Near each end of a robot's hull, two supports hold the thin deck at a set height, so that its gasket is squeezed by the right amount; they come out with the deck when it is lifted. The deck's underside is 76.5 mm above the hull's floor. An M4 x 10 weld stud hangs from it, with a flange 5.5 wide and 1 high at its root and full thread from 2 mm on. An M3 countersunk screw comes up through the floor and reaches 7.5 mm above it. Each support must bear 300 N if someone leans on the deck, and pull against about 40 N from the gasket. A circuit board leaves a 13 mm wide notch around it. That makes 480 a year, in damp air.

The length does the work here: 76.5 mm from end to end sets the deck's height and with it the gasket's squeeze. I saw the post from stainless 303 hexagon bar, face both ends to length, and drill and tap them.

The bar is 8 across flats, so a spanner can tighten it on the stud. Across its corners it measures 9.2, which leaves 1.9 each side in the board's notch.

The top has an M4 thread and a counterbore, 6 wide and 2 deep. Without it the post would stop on the stud's flange and not on the deck. The bottom has an M3 thread 12 deep, so the screw can't run out of thread before it draws the post down on the floor. At the counterbore, the thinnest section, 300 N on 27 mm² is 11 MPa.

CAD program (build123d, mm):

```python
"""Deck post. A pillar that is screwed onto a stud under the deck, and lifts out with it. Its screw draws it down on the tub's floor, which sets the gasket's squeeze."""

from build123d import *

DECK_Z, DECK_T = 104, 2
DECK_UNDER = DECK_Z - DECK_T
PILLAR_AF = 8
PILLAR_TAP = 12
POST_RELIEF = (6, 2)
SHEET = 2.5  # thickness of the tub's floor
TUB_Z = 23  # underside of the tub, which is the robot's hull, above the road
FLOOR_Z = TUB_Z + SHEET


def make_deck_pillar():
    """The plain hexagon, with the M3 thread in its lower end. z = 0 lies on the tub's floor."""
    with BuildPart() as pillar:
        with BuildSketch():
            RegularPolygon(PILLAR_AF / 2, 6, major_radius=False)
        extrude(amount=DECK_UNDER - FLOOR_Z)
        with Locations(Rot(180, 0, 0)):
            Hole(1.5, PILLAR_TAP)
    return pillar.part


with BuildPart() as post:
    add(make_deck_pillar())
    with Locations((0, 0, DECK_UNDER - FLOOR_Z)):
        CounterBoreHole(2, POST_RELIEF[0] / 2, POST_RELIEF[1], PILLAR_TAP)

result = post.part
```
